The bearing of a spring-thrown crank in a 200 A switch. Distances run along the axis from the inner face of one yoke cheek.

- Stud: fixed, steel, 13.9 mm across.
- Yoke: its second cheek is at 32 mm. The yoke turns on the same stud, independently of the crank.
- Crank: a 10 mm steel plate from 19 to 29 mm, with a 17 mm reamed bore. The hub must hold it square and turn with it.
- Spring: pushes on the crank in the plane at 16 mm, with up to 850 N.
- Rotor: the crank turns it by a pin 28 mm from the axis, with 300 N in the plane at -13 mm, outside the yoke.
- Spring guide: between 14 and 18 mm it passes 10.8 mm from the axis.
- Motion: sudden 45° throws, 8,000 operations, greased, indoors.
- Needed: 1,500 a year.

A 10 mm plate running directly on the stud would rock, because the spring acts 8 mm to one side of the plate's middle. The hub spreads the bearing over 31.2 mm and centres it on the spring's plane, so the spring does not tilt the crank. It leaves 0.4 mm to each cheek.

Phosphor bronze runs well on a steel stud with grease. The spring's pressure is small: 850 / (14 x 31.2) = 1.9 MPa. The rotor's 300 N acts 29 mm to one side of the bearing's middle, so it does tilt the crank within its play, and adds 300 / (14 x 31.2) + 6 x 300 x 29 / (14 x 31.2²) = 4.5 MPa at the hub's end. The sum, about 6.5 MPa, is still small for greased bronze.

The hub is turned from bar in two diameters. The 17.04 mm end is pressed into the crank's 17 mm bore, and a 0.5 mm chamfer leads it in. The other end is 19 mm, which leaves a 1 mm shoulder for the crank to seat against and sets its place along the stud. A larger collar would soon meet the spring guide, which passes 1.3 mm away. The bore is drilled and reamed to 14 mm, 0.1 mm over the stud.

The part in FreeCAD (millimetres):

```python
"""Crank hub. z = 0 is its shoulder, at 19 mm in the brief; z runs toward the second cheek."""

import FreeCAD as App
import Part
from FreeCAD import Vector

WIDTH = 432
SHEET = 1.5
FRAME_T = 3
LEVER = 4
BOX_X = WIDTH / 2 - 2 * SHEET
CRANK_BORE = 14
HUB_D = 17
WALL_GRIP = SHEET + FRAME_T
FRAME_X = BOX_X - WALL_GRIP
LEVER_LIFT = 4
GUIDE_LIFT = 1
YOKE_W = 38
LEVER_X = FRAME_X - LEVER_LIFT - LEVER
YOKE_X = LEVER_X - 0.5  # outer face of the yoke
GUIDE_X = YOKE_X - YOKE_W / 2
CRANK_X = GUIDE_X + LEVER / 2 + GUIDE_LIFT


def shoulders(steps, z=0):
    """Cylinders of (diameter, length), one on the other."""
    cylinders = []
    for d, length in steps:
        cylinders.append(Part.makeCylinder(d / 2, length, Vector(0, 0, z)))
        z += length
    return cylinders[0].multiFuse(cylinders[1:]).removeSplitter()


half, seat = YOKE_W / 2 - FRAME_T - 0.4, CRANK_X - GUIDE_X
hub = shoulders([(HUB_D + 2, half + seat), (HUB_D + 0.04, half - seat)], -half - seat)
top = max(hub.Edges, key=lambda e: e.CenterOfMass.z)
hub = hub.makeChamfer(0.5, [top])
hub = hub.cut(Part.makeCylinder(CRANK_BORE / 2, 2 * half + 2, Vector(0, 0, -half - seat - 1)))

result = hub
Part.show(result)
```
